- A fixed axle for a pinion with a belt pulley on it, held at one end only.
- Datum: back face of a 15 mm aluminium bracket, which lies against a steel upright.
- Bracket: 10 mm hole, with a recess 14 mm wide and 2 mm deep at the back.
- Pinion: 45 mm long, from 16.7 to 61.7 mm. It holds an 8 × 16 × 5 mm ball bearing at each end; only their inner rings may be touched.
- Retention: DIN 6799 clip, size 7, 0.9 mm thick, outside the far bearing.
- Load: 276 N sideways and 100 N downward at 20.4 mm; belt pull of up to 250 N downward at 35.7 mm.
- The pinion must come off for service.
- Damp air under a cover. Yearly: one.

The stud is a cantilever, so its shoulder at the inner bearing decides the size. The belt and tooth forces there give 250 × 19 + 100 × 3.7 = 5.1 N m one way and 1.0 N m across it. On the 8 mm journal that is about 105 MPa, roughly half of what stainless 303 stands. This steel turns well and needs no plating, which would spoil the fits.

All diameters are turned in one chucking on the tailstock, so journal and shank are true to each other. The 10.03 mm shank is a press fit in the bracket. It stands 1.7 mm proud, and its shoulder meets only the inner ring. The 13 × 2 mm head fills the recess's depth, so the stud cannot pull through.

The journal is 7.98 mm, for bearings that slide on by hand. The clip is about 14 mm across and the inner ring only about 10 mm, so right beside the bearing the clip could rub on the seal and the turning outer ring. A loose ring, 9.5 mm outside, 8.1 mm inside and 1 mm thick, therefore goes between inner ring and clip; it is a separate piece, turned from the same bar as the stud. The 1 mm groove for the clip starts at 62.8 mm, 0.1 mm beyond the loose ring, and the stud ends at 65.8 mm.

CAD program (FreeCAD, mm):

```python
"""Pinion stud."""

import FreeCAD as App
import Part
from FreeCAD import Vector

LEAD_IN = 0.5
SLIDE = 0.02
BEARINGS = {688: (8, 16, 5), 608: (8, 22, 7), 6004: (20, 42, 12), 6005: (25, 47, 12)}
SADDLE_T = 14
SADDLE_V = 2.2
WHEEL_V = SADDLE_V + SADDLE_T
PINION_V = WHEEL_V + 0.5
PINION_L = 45
STUD_D = BEARINGS[688][0]
STUD_SHANK_D = 10
STUD_HEAD_D = 13
STUD_HEAD_T = 2
CLIP_D = 7
CLIP_T = 0.9
CLIP_RING_T = 1  # loose ring that keeps the clip off the seal and the outer ring


def section(*corners):
    """Half the section of a round piece: (diameter, z) or (diameter, z, chamfer) at each corner."""
    points = [Vector(c[0] / 2, 0, c[1]) for c in corners]
    outline = []
    for i, c in enumerate(corners):
        p = points[i]
        if len(c) > 2:
            for q in (points[i - 1], points[(i + 1) % len(points)]):
                outline.append(p + (q - p).normalize() * c[2])
        else:
            outline.append(p)
    return Part.Face(Part.makePolygon(outline + outline[:1]))


def ring(outer, inner, z, height):
    base = Vector(0, 0, z)
    return Part.makeCylinder(outer / 2, height, base).cut(Part.makeCylinder(inner / 2, height, base))


shank, journal, groove = STUD_SHANK_D + 0.03, STUD_D - SLIDE, PINION_V + PINION_L + CLIP_RING_T + 0.1
stud = section((0, 0), (STUD_HEAD_D, 0, 0.3), (STUD_HEAD_D, STUD_HEAD_T), (shank, STUD_HEAD_T), (shank, PINION_V, 0.3), (journal, PINION_V),
               (journal, groove + 3, LEAD_IN), (0, groove + 3)).revolve(Vector(0, 0, 0), Vector(0, 0, 1), 360)
stud = stud.cut(ring(STUD_D + 1, CLIP_D, groove, CLIP_T + 0.1))  # DIN 6799 groove

result = stud
Part.show(result)
```
